Under the front of a robot's tray rack sit two ultrasonic sensors that watch for people and chairs. I'd like you to draw the piece that holds one of them; at two per robot that makes 300 a year.

It fixes to the underside of a stainless flat bar, 25 mm wide, about 720 mm above the floor. The sensor is an M18 barrel, 38 mm long behind its panel, with a 22 mm bezel in front and a nut 24 mm across flats behind. It weighs 25 g. Its beam is 40° wide, and it should see table tops as well as seats, so aim its axis forward and 10° below level. That aim has to survive knocks from hands and wet wiping. Nothing should stick out ahead of the bar except the sensor's face.

The aim should be built in, not set by the fitter, so the angle goes into the bend. The hanger is 2 mm 304 sheet, laser-cut and bent once, and can be welded to the stainless bar.

The foot is 25 mm deep, the full width of the bar, which gives a long weld line and keeps the aim under a knock. The leg starts at the bar's front edge and leans back by 10°, so the sensor looks 10° down. The beam then runs from 10° above level to 30° below.

The 18.5 mm hole is 21 mm down the leg. The nut's corners reach 14 mm from its centre, so it can turn without fouling the bend. The leg is 30 mm wide and ends 15 mm below the hole's centre, with 12 mm corners that won't catch a hand.

CAD program (CadQuery, mm):

```python
"""Range hanger. The foot lies under the bar, on z = 0, and the leg leans back from the bar's front edge on y = 0."""

import math
import cadquery as cq

SHEET_T = 2
BAR_W = 25
HANGER_W = 30
RANGE_DROP = 21
RANGE_TILT = 10
SENSOR_HOLE = 18.5

tilt = math.radians(RANGE_TILT)
RANGE_FACE = cq.Plane(
    origin=(0, RANGE_DROP * math.sin(tilt), -RANGE_DROP * math.cos(tilt)),
    xDir=(1, 0, 0),
    normal=(0, -math.cos(tilt), -math.sin(tilt)),
)  # the sensor's place on its hanger

t = SHEET_T
front_toe = RANGE_FACE.toWorldCoords((0, -HANGER_W / 2, 0))
toe = RANGE_FACE.toWorldCoords((0, -HANGER_W / 2, -t))
heel = toe.y + (toe.z + t) * math.tan(tilt)

hanger = (
    cq.Workplane("YZ")
    .polyline([(BAR_W, 0), (0, 0), (front_toe.y, front_toe.z), (toe.y, toe.z), (heel, -t), (BAR_W, -t)])
    .close()
    .extrude(HANGER_W / 2, both=True)
)

# The bend has an inside radius of one thickness
hanger = hanger.edges("|X").edges(cq.selectors.NearestToPointSelector((0, heel, -t))).fillet(t)
hanger = hanger.edges("|X").edges("<Y").fillet(2 * t)

hanger = hanger.faces("<Z").edges("not |X").fillet(12)
hanger = hanger.cut(cq.Workplane(RANGE_FACE).circle(SENSOR_HOLE / 2).extrude(1.5 * t, both=True))

result = hanger
```
